This coupling joins a toy drone's propeller to its rotor shaft. It passes 8 mN·m at peak and 0.5 N of lift, and it also stops the shaft from dropping. Heights are from the ground, on the rotor's axis. The steel shaft is 2 mm thick, ends at z 34.5 and has a 1 mm cross hole at z 32.3 for a spring pin 4 mm long. It turns in a bronze bush, 3.5 mm across, whose top face is at z 26.6.

The propeller's hub starts at z 30.3. It is bored about 4.5 mm round up to z 36.2, and from there to z 41 it has two flats 3.3 mm apart. A 1.7 × 6 mm tapping screw comes down through it, its head seated at z 42. The shaft must come out for repair once the pin is removed. 400,000 a year.

Because the shaft has to come out again, the collar slides on freely, bored 2.1 mm, and only the pin holds it. The propeller's hub covers the pin, so it cannot work loose in flight.

The pin bears on 0.95 mm of collar at each side. At peak each side carries 8 / (2 × 1.5) = 2.7 N, under 3 MPa. Acetal bears that easily, slides well on the bronze bush and takes a tapping screw.

The lower part is 5 mm across and starts at z 26.75, 0.15 mm above the bush, so it touches only when the shaft drops. Its foot narrows to the bush's own diameter. Above z 30.3 a spigot 4.2 to 4.4 mm thick enters the hub. Flats 3.2 mm apart at the top begin at z 36, above the pin, where the full round is no longer needed.

A pilot from the top takes the last 5 mm of the screw. Two slides in the mould form the pin's holes, which saves drilling.

The part in build123d (millimetres):

```python
"""Drive collar. Slides on the shaft and is pinned to it; the propeller's hub covers the pin."""

import math
from build123d import *

RIB_DRAFT = math.tan(math.radians(0.6))
PILOT_D = 1.35
LEAD_IN = 0.3
GEAR_Z = 2
SHAFT_L = 33
SHAFT_HEAD_T = 0.5
SHAFT_Z = GEAR_Z - SHAFT_HEAD_T  # the gear is pressed home on the shaft's head
COLLAR_BORE = 2.1
PIN_D = 1
PIN_Z = 32.3
BUSH_D = 3.5
COLLAR_D, COLLAR_Z, SPIGOT_D, SPIGOT_FLATS, FLATS_Z, COLLAR_TOP = 5, 26.75, 4.2, 3.2, 36, 41
HUB_Z = 30.3


def outline(corners, z=0.0, inset=0.0):
    """The closed outline through corners (x, y, radius), anticlockwise, moved inward by inset."""
    ends = []
    for k, (x, y, radius) in enumerate(corners):
        here = Vector(x, y, z)
        before, after = (Vector(*corners[(k + step) % len(corners)][:2], z) for step in (-1, 1))
        a, b = (here - before).normalized(), (after - here).normalized()
        turn = math.atan2(a.cross(b).Z, a.dot(b))
        inward = Vector(-a.Y - b.Y, a.X + b.X).normalized()
        here += inward * (inset / math.cos(turn / 2))
        r = max(radius - math.copysign(1, turn) * inset, 0.2) if radius else 0
        reach, bulge = r * math.tan(abs(turn) / 2), math.copysign(r / math.cos(turn / 2) - r, turn)
        ends.append((here - a * reach, here + inward * bulge, here + b * reach, r))
    edges = []
    for (start, middle, end, r), following in zip(ends, ends[1:] + ends[:1]):
        if r:
            edges.append(Edge.make_three_point_arc(start, middle, end))
        edges.append(Edge.make_line(end, following[0]))
    return Wire(edges)


def stack(corners, *levels):
    """A solid through one outline at levels of (height, inset): walls with their draft and bevels."""
    return Solid.make_loft([outline(corners, z, inset) for z, inset in levels], ruled=True)


def rectangle(x0, y0, x1, y1, radius=0):
    (x0, x1), (y0, y1) = sorted((x0, x1)), sorted((y0, y1))
    return [(x0, y0, radius), (x1, y0, radius), (x1, y1, radius), (x0, y1, radius)]


def rib(x0, y0, x1, y1, root, tip):
    """A rib or notch that has this size at its tip and grows toward its root."""
    return stack(rectangle(x0, y0, x1, y1), *sorted([(tip, 0), (root, -RIB_DRAFT * abs(tip - root))]))


def turned(*profile):
    """A solid of revolution about z through (radius, z), closed on the axis."""
    points = [(0, profile[0][1]), *profile, (0, profile[-1][1])]
    points = [p for k, p in enumerate(points) if k == 0 or p != points[k - 1]]
    return Solid.revolve(Face(Wire.make_polygon([(r, 0, z) for r, z in points])), 360, Axis.Z)


def seat(mouth, end, d, taper=0.0):
    """A blind hole with a lead-in at its mouth."""
    step = math.copysign(LEAD_IN, end - mouth)
    return turned((d / 2 + LEAD_IN * 0.7, mouth), (d / 2, mouth + step), (d / 2 - taper * abs(end - mouth), end))


def pilot(mouth, end):
    """The hole that a tapping screw forms its thread in."""
    return seat(mouth, end, PILOT_D + 0.06, RIB_DRAFT)


def pin_hole(z, length):
    """The cross pin's hole, along x."""
    return Solid.make_cylinder(PIN_D / 2, length, Plane((-length / 2, 0, z), z_dir=(1, 0, 0)))


with BuildPart() as collar:
    r = SPIGOT_D / 2
    add(turned((BUSH_D / 2, COLLAR_Z), (COLLAR_D / 2, COLLAR_Z + 0.2), (COLLAR_D / 2 - 0.04, HUB_Z), (r + RIB_DRAFT * (COLLAR_TOP - HUB_Z), HUB_Z), (r, COLLAR_TOP - LEAD_IN), (r - LEAD_IN, COLLAR_TOP)))
    add([rib(-COLLAR_D, side * (SPIGOT_FLATS / 2 + 0.05), COLLAR_D, side * COLLAR_D, COLLAR_TOP, FLATS_Z) for side in (1, -1)], mode=Mode.SUBTRACT)
    end = SHAFT_Z + SHAFT_L + 0.4
    add([seat(COLLAR_Z, end, COLLAR_BORE), pilot(COLLAR_TOP, end), pin_hole(PIN_Z, COLLAR_D)], mode=Mode.SUBTRACT)

result = collar.part
```
